This small lever holds a pluggable transceiver in its cage. Datum: x rearward from the cage stop, z up from the module's underside, mm.

Its post enters a triangular hole in the cage's tongue: 2.6 wide, 2.6 long, upright front face 2.45 to 2.65 behind the stop, 0.4 to 0.75 below the underside. A 90 N pull loads that face rearward and must not push the post in.

It pivots in two slots, 1.35 high, floor at z −1.25, closed at x −3.4, outer ends 8.9 apart. Its channel is 6.5 wide, ceiling z 1.55, or 1.75 behind x 0.7. Behind x 3.25 it narrows to 2.9, and it ends at x 5.2. From x 0.3 a cover lies below at z 0.12, with a window for the post; a spring presses down at x −2.1, z 0.92.

A handle's cam, 4.2 wide, x −9.15 to −7.85, z 0.40 to 0.86, must lock it. Opened, the cam drops to z −1.20 at x −7.85 and must draw the post in flush. Yearly: 100,000.

Post, axles and fork in one piece at this size suit zinc die casting, nickel plated.

The post stands 0.65 high with its face at x 2.55 and a ramp of about 18 degrees behind, which rides over the tongue. I put the axles at x −4.05, z −0.60. The pivot lies 0.05 above the post's tip, but below the middle of its face, so a pull there turns the post outward.

The arm is 6.2 wide and 0.775 thick, all that the lift leaves room for. At 90 N it sees about 160 MPa. The Ø1.3 axle roots see about 140 MPa, where Ø1.2 would see 175. The yield is near 220, so the pull needs a test.

In front, a fork takes the cam. Its upper jaw, at z 0.86, rests on the shut cam and is blocked by it. The slots let the axles rise 0.05, and the play in the handle's eyes lets the cam sink 0.05. A push on the post thus gains 0.05 + 6.60 × 0.10/4.40 = 0.20, and 0.45 stays out below the underside, where 0.4 is needed. Ø1.2 axles could rise 0.15; with them and a jaw 0.05 above the cam, a push would drive the post in 0.52 and leave only 0.13. The eyes' play also lets the handle shut under a jaw cast up to 0.05 low. The lower jaw, at z −0.75, is pushed down 0.45 as the handle opens. That tilts the lever 6.7 degrees and lifts the post 6.60 × sin 6.7° = 0.77, enough to clear.

The part in FreeCAD (millimetres):

```python
"""Latch rocker."""

import math

import FreeCAD as App
import Part
from FreeCAD import Vector

SEAM = 0.15
PLAY = 0.025
SLACK = 0.1
FINE_DRAFT = 0.5
NOSE_L = 9.25
NOSE_DROP = 1.85
CHANNEL_W = 6.4
CHANNEL_Z = 1.55
AXIS_Z = 4.55
COVER_T = 0.12
SEAT_Z = COVER_T + PLAY
BAIL_T = 0.46
PIVOT_X = -7.7
PIVOT_Z = 0.25
BAIL_FRONT = -9.15
CAM_X = PIVOT_X - 0.15
CAM_Z = PIVOT_Z + 0.15
POST_X, POST_L, POST_W, POST_H, POST_LAND, POST_TIP = 2.55, 2.6, 2.6, 0.65, 0.6, 0.7
ROCKER_W = CHANNEL_W - 2 * SLACK
AXLE_X = -4.05
AXLE_Z = -0.6
AXLE_D = 1.3  # the slots let it rise only 0.05, so a push can't drive the post in
AXLE_L = 8.6
ARM_Z, ARM_TOP, HUB_Z, JAW_Z, LOCK_Z = SEAT_Z, 0.92, -1.45, -0.75, CAM_Z + BAIL_T  # the upper jaw rests on the shut cam
FORK_W, FORK_END, ARM_END = 3.4, -6, POST_X + POST_LAND
LEAF_FRONT = -6.7


def drafted(points, start, length, taper=FINE_DRAFT):
    """A side profile drawn out towards -y from y = -start, with draft and sharp corners."""
    base = Part.makePolygon([Vector(x, -start, z) for x, z in points + points[:1]])
    end = base.makeOffset2D(-length * math.tan(math.radians(taper)), join=2).Wires[0]
    end = end.translated(Vector(0, -length, 0))
    return Part.makeLoft([base, end], True, True)


def post_outline():
    """The latch post seen from below."""
    half = [(POST_X, POST_W / 2), (ARM_END, POST_W / 2), (POST_X + POST_L, POST_TIP / 2)]
    return [(x, -y) for x, y in half] + half[::-1]


tip = POST_X + POST_L

# The bail's cam works in the fork: shut, it locks the upper jaw and stops the rocker from the front; from 50 degrees it presses the lower jaw down.
profile = [
    (BAIL_FRONT + SEAM, JAW_Z), (BAIL_FRONT + SEAM, HUB_Z), (AXLE_X + 1, HUB_Z), (-0.4, ARM_Z), (ARM_END, ARM_Z),
    (ARM_END, ARM_TOP - 0.1), (POST_X, ARM_TOP), (LEAF_FRONT - 0.2, ARM_TOP), (LEAF_FRONT - 0.6, CHANNEL_Z),
    (CAM_X - 0.6, CHANNEL_Z), (CAM_X - 0.6, LOCK_Z), (CAM_X + 0.05, LOCK_Z), (CAM_X + 0.4, CAM_Z), (CAM_X + 0.4, JAW_Z),
]
fork_side = drafted(
    [(-NOSE_L, -NOSE_DROP), (FORK_END, -NOSE_DROP), (FORK_END, AXIS_Z), (-NOSE_L, AXIS_Z)],
    FORK_W / 2, ROCKER_W, taper=-FINE_DRAFT,
)
stub_l = (AXLE_L - ROCKER_W) / 2
axle = Part.makeCone(
    AXLE_D / 2, AXLE_D / 2 - stub_l * math.tan(math.radians(FINE_DRAFT)), stub_l,
    Vector(AXLE_X, -ROCKER_W / 2, AXLE_Z), Vector(0, -1, 0),
)
rocker = drafted(profile, 0, ROCKER_W / 2).cut(fork_side).fuse(axle)
rocker = rocker.fuse(rocker.mirror(Vector(0, 0, 0), Vector(0, 1, 0)))

# triangular post: an upright face in front, a ramp behind
side = [(POST_X, -POST_H), (ARM_END, -POST_H), (tip, 0), (tip, ARM_TOP - 0.35), (POST_X, ARM_TOP - 0.05)]
side_wire = Part.makePolygon([Vector(x, -POST_W / 2, z) for x, z in side + side[:1]])
outline = post_outline()
outline_wire = Part.makePolygon([Vector(x, y, -ARM_TOP) for x, y in outline + outline[:1]])
post = Part.Face(side_wire).extrude(Vector(0, POST_W, 0)).common(
    Part.Face(outline_wire).extrude(Vector(0, 0, 2 * ARM_TOP))
)

result = rocker.fuse(post).removeSplitter()
Part.show(result)
```
